Two blue signal lamps shine through the curved nose of a vehicle's sheet-metal head. This part closes the opening of one lamp and carries its circuit board. Heights are from the opening's lower edge, depths from the metal's outer face.

- Metal: 1.5 mm thick, outer radius 990 mm about an upright axis.
- Opening: 110 mm wide at the bottom, with sides leaning outward by 22°, and open at the top. A plastic cover begins at 22.5 mm.
- Board: 112 x 20 mm, with six blue LEDs. Its front face lies 13 mm deep and its middle 11 mm high. It has two 3.2 mm holes, 92 mm apart.
- The light should look even, without bright spots.
- No fastener may show outside.
- 400 a year, indoors, wiped clean.

A curved window with a rim and two screw posts is one simple moulding. Blue, light-spreading polycarbonate softens the single LEDs and withstands knocks. It can't hide six of them: over a window 110 mm wide they are about 18 mm apart but only 11 mm behind it, so the light would be about a third weaker between them. So the board's designer is asked for eleven LEDs in one row: nine between the posts, 10 mm apart, and one beyond each post, 52 mm from the board's middle. At x mm to its side, an LED lights the window by 1/(1 + (x/11)²)² of what it gives straight ahead. Summed over the row, that makes 1.75 in front of the middle LED and 1.69 halfway to the next, only about 3% less. Toward the window's edges the light still fades, and not quite smoothly, because the posts and their steel screws stand in the row. Just beyond each post, 49 mm from the middle, only the last LED shines straight on the window. That gives 0.87 there instead of 1.31, about a third less, so a dimmer patch stays at each post.

The window follows the nose's radius and stands 0.5 mm proud. It keeps 0.5 mm to the opening's lower edge and sides. Behind the metal a flange 142 mm wide reaches 9 mm below the opening and past its sides. It is glued there, so nothing shows outside. The top has no flange, because the cover begins there.

The window and its flange are 2.5 mm thick, and the window is hollowed from behind to keep that wall. Two posts, 92 mm apart, hold the board at 13 mm. Their holes narrow from 2.4 to 2.2 mm, for 2.9 mm tapping screws. The posts and the top face have 1° of draft, and everything opens straight back, so the mould needs no slides.

The model, in CadQuery:

```python
"""Lamp lens. The opening's lower edge is at z = 283, and the metal's outer face at y = 0 in the opening's middle; y runs back."""

import math
import cadquery as cq

FRONT = (0, -1, 0)
SIDES = (1, -1)


def tan(angle):
    return math.tan(math.radians(angle))


NOSE_R = 990
SHELL_T = 1.5
LAMP_LOW = 283
LAMP_HIGH = 305
LAMP_HALF = 55
LAMP_SLANT = 22
LAMP_BOSS_X = 46
LAMP_DEEP = 13
LENS_WALL = 2.5
LENS_DRAFT = 1


def block(x, y, z):
    """A box between two x, two y and two z."""
    return cq.Workplane("XY", origin=(x[0], y[0], z[0])).box(
        x[1] - x[0], y[1] - y[0], z[1] - z[0], centered=False
    )


def lamp_notch(floor, top, grow):
    """The slanted notch of one lamp, between two heights, seen from the front."""
    low, high = (LAMP_HALF + grow + (z - LAMP_LOW) * tan(LAMP_SLANT) for z in (floor, top))
    return cq.Workplane("XZ").polyline([(-low, floor), (low, floor), (high, top), (-high, top)]).close()


LENS_PLAY, LENS_PROUD, LENS_BACK_R = 0.5, 0.5, NOSE_R - SHELL_T - LENS_WALL


def nose_disc(r):
    """A cylinder about the nose's axis."""
    return (
        cq.Workplane("XY", origin=(0, NOSE_R, LAMP_LOW - 40))
        .circle(r)
        .extrude(LAMP_HIGH - LAMP_LOW + 80)
    )


def lens_body():
    """The lens without its hollow and its bosses. Its flange is glued behind the shell."""
    top, half = LAMP_HIGH - LENS_PLAY, LAMP_HALF + 16
    flange = block((-half, half), (0, 9), (LAMP_LOW - 9, top)).intersect(nose_disc(NOSE_R - SHELL_T))
    above = (
        cq.Workplane("YZ", origin=(0, 9, top))
        .polyline([(-30, -30 * tan(LENS_DRAFT)), (10, 10 * tan(LENS_DRAFT)), (10, 40), (-30, 40)])
        .close()
        .extrude(half + 10, both=True)
    )
    return (
        lamp_notch(LAMP_LOW + LENS_PLAY, LAMP_HIGH, -LENS_PLAY)
        .extrude(8, both=True)
        .intersect(nose_disc(NOSE_R + LENS_PROUD))
        .union(flange)
        .cut(nose_disc(LENS_BACK_R))
        .cut(above)
    )


long = LAMP_DEEP - 2
hollow = (
    lamp_notch(
        LAMP_LOW + LENS_PLAY + LENS_WALL,
        LAMP_HIGH - LENS_PLAY - LENS_WALL,
        -LENS_PLAY - 1.5 * LENS_WALL,
    )
    .extrude(-9)
    .intersect(nose_disc(NOSE_R + LENS_PROUD - LENS_WALL))
)
lens = lens_body().cut(hollow)
for s in SIDES:
    foot = cq.Vector(s * LAMP_BOSS_X, LAMP_DEEP, (LAMP_LOW + LAMP_HIGH) / 2)
    boss = cq.Solid.makeCone(3, 3 + long * tan(LENS_DRAFT), long, foot, cq.Vector(*FRONT))
    bore = cq.Solid.makeCone(1.2, 1.1, LAMP_DEEP - 3.5, foot, cq.Vector(*FRONT))
    lens = lens.union(cq.Workplane(obj=boss)).cut(cq.Workplane(obj=bore))

result = lens
```
